A 2 inch quadcopter carries its battery on an upper deck, which also closes the frame. Design that deck. Measure from the aircraft's centre, x across and y aft.

- It rests on four 3.5 posts with M2 threads at (±7.9, -25.8) and (±7.9, 33.9).
- Two upright camera plates, 1.5 thick, end in tabs 3.9 long and 1.5 high at (±7.75, -31.4).
- The 30 g battery is held by a strap 10 wide round the deck at y = 0. A hard landing loads it with 15 N.
- Two battery wires, each 2.2 thick, run side by side under the deck, centred on x = 0.8. A tie 2.5 x 1 holds them at y = 29. From y = 32 aft they bend up through the deck's level.
- Propeller discs below leave a lane 22.6 wide; don't cover them.
- 2,000 a year.

The deck is flat with holes, so I rout it from 1.5 mm phenolic laminate, which also brings the camera plates' tabs flush with its top.

The worst load is the battery at mid-span: 15 N over 59.7 between posts gives 224 N mm. The waist, 15.2 wide, has a section modulus of 5.7 mm³, so it sees 39 MPa against about 100.

The ends are 21.2 and 21.8 wide, inside the 22.6 lane. Between them the narrower waist gives the strap straight edges and shoulders that stop it sliding off.

The tab slots are 5.0 x 1.6, because a router leaves round ends and a 3.9 tab needs that length to enter. Two small slots take the tie on either side of the wires, and a notch in the tail lets the wires turn up. The land between the tie slots and the notch is only 1.1, so the lead shouldn't be yanked. A V-shaped window lies behind the front posts' line.

The model, in FreeCAD:

```python
"""Top plate."""

from math import cos, radians, sin, sqrt, tan
import FreeCAD as App
import Part
from FreeCAD import Vector

M2_CLEAR = 2.2
THIN_T = 1.5
NOSE_HALF, TAIL_HALF, NOSE_Y, TAIL_Y = 10.6, 10.9, -36.0, 36.9
NOSE_NOTCH = [(0, -34.1, 0), (5.0, -34.1, 1), (6.9, NOSE_Y, 1)]
TAIL_NOTCH = [(4.9, TAIL_Y, 2.9), (4.9, 33.0, 1.4), (2.2, 31.8, 4), (0, 31.8, 0)]
POST_X, POST_FRONT, POST_REAR = 7.9, -25.8, 33.9
POSTS = [(side * POST_X, y) for y in (POST_FRONT, POST_REAR) for side in (1, -1)]
CAMERA_W = 14.0  # standard 14 mm nano camera mount
CHEEK_X = (CAMERA_W + THIN_T) / 2
TAB_Y = -31.4
TAB_SLOT_L = 5.0
TAB_SLOT_W = 1.6
WAIST_HALF = 7.6
WAIST_FRONT, WAIST_REAR = -18.5, 29.0
VEE_Y, VEE_ARM, VEE_W = -18.7, 6.0, 3.5
BATTERY_WIRE_D = 2.2
TIE_T = 1.0
TIE_X, TIE_Y, TIE_SLOT_L, TIE_SLOT_W = 0.8, 29.0, 3.4, 1.4


def polar(r, angle, origin=Vector(0, 0, 0)):
    return origin + Vector(r * cos(radians(angle)), r * sin(radians(angle)), 0)


def line(a, b):
    return Part.LineSegment(a, b).toShape()


def arc(a, middle, b):
    return Part.Arc(a, middle, b).toShape()


def prism(edges):
    """The plate's thickness of the area inside a closed run of edges."""
    return Part.Face(Part.Wire(edges)).extrude(Vector(0, 0, THIN_T))


def rounded(corners):
    """Edges through corners (x, y, radius): straight edges with a tangent arc at each corner."""
    points = [Vector(x, y, 0) for x, y, _ in corners]
    arcs, edges = [], []
    for before, here, after, (_, _, radius) in zip(points[-1:] + points, points, points[1:] + points[:1], corners):
        back, on = (before - here).normalize(), (after - here).normalize()
        half_angle = back.getAngle(on) / 2
        setback = radius / tan(half_angle)
        middle = here + (back + on).normalize() * (radius / sin(half_angle) - radius)
        arcs.append((here + back * setback, middle, here + on * setback))
    for a, b in zip(arcs, arcs[1:] + arcs[:1]):
        edges += [arc(*a), line(a[2], b[0])]
    return edges


def both_sides(half):
    """Corners of one side and their mirror image; sharp corners on the middle line drop out."""
    half = [(x, y, r) for x, y, r in half if x > 0.001 or r]
    return half + [(-x, y, r) for x, y, r in half[::-1] if x > 0.001]


def slot(x, y, length, width):
    """A slot along y, centred on (x, y), of the given overall length."""
    r, h = width / 2, (length - width) / 2
    a, b = Vector(x + r, y - h, 0), Vector(x + r, y + h, 0)
    c, d = Vector(x - r, y + h, 0), Vector(x - r, y - h, 0)
    return prism([line(a, b), arc(b, Vector(x, y + length / 2, 0), c),
                  line(c, d), arc(d, Vector(x, y - length / 2, 0), a)])


front, rear = NOSE_HALF - WAIST_HALF, TAIL_HALF - WAIST_HALF
plate = prism(rounded(both_sides([*NOSE_NOTCH, (NOSE_HALF, NOSE_Y, 2), (NOSE_HALF, WAIST_FRONT - front, 3), (WAIST_HALF, WAIST_FRONT, 3),
                                  (WAIST_HALF, WAIST_REAR, 3), (TAIL_HALF, WAIST_REAR + rear, 2.9), (TAIL_HALF, TAIL_Y, 2.9), *TAIL_NOTCH])))

# Vee of two round-ended arms, its inner corner rounded to radius 1
r = VEE_W / 2
apex = Vector(0, VEE_Y, 0)
right, left = polar(VEE_ARM, -45, apex), polar(VEE_ARM, -135, apex)
corner = polar(r * sqrt(2), -90, apex)
vee = prism([
    line(polar(r, 45, apex), polar(r, 45, right)),
    arc(polar(r, 45, right), polar(r, -45, right), polar(r, -135, right)),
    line(polar(r, -135, right), polar(1, -45, corner)),
    arc(polar(1, -45, corner), polar(sqrt(2) - 1, -90, corner), polar(1, -135, corner)),
    line(polar(1, -135, corner), polar(r, -45, left)),
    arc(polar(r, -45, left), polar(r, -135, left), polar(r, 135, left)),
    line(polar(r, 135, left), polar(r, 135, apex)),
    arc(polar(r, 135, apex), polar(r, 90, apex), polar(r, 45, apex)),
])

cuts = [vee]
for side in (1, -1):
    cuts.append(slot(side * CHEEK_X, TAB_Y, TAB_SLOT_L, TAB_SLOT_W))
    cuts.append(slot(TIE_X + side * (BATTERY_WIRE_D + TIE_T / 2), TIE_Y, TIE_SLOT_L, TIE_SLOT_W))
for x, y in POSTS:
    cuts.append(Part.makeCylinder(M2_CLEAR / 2, THIN_T, Vector(x, y, 0)))

result = plate.cut(cuts)
Part.show(result)
```
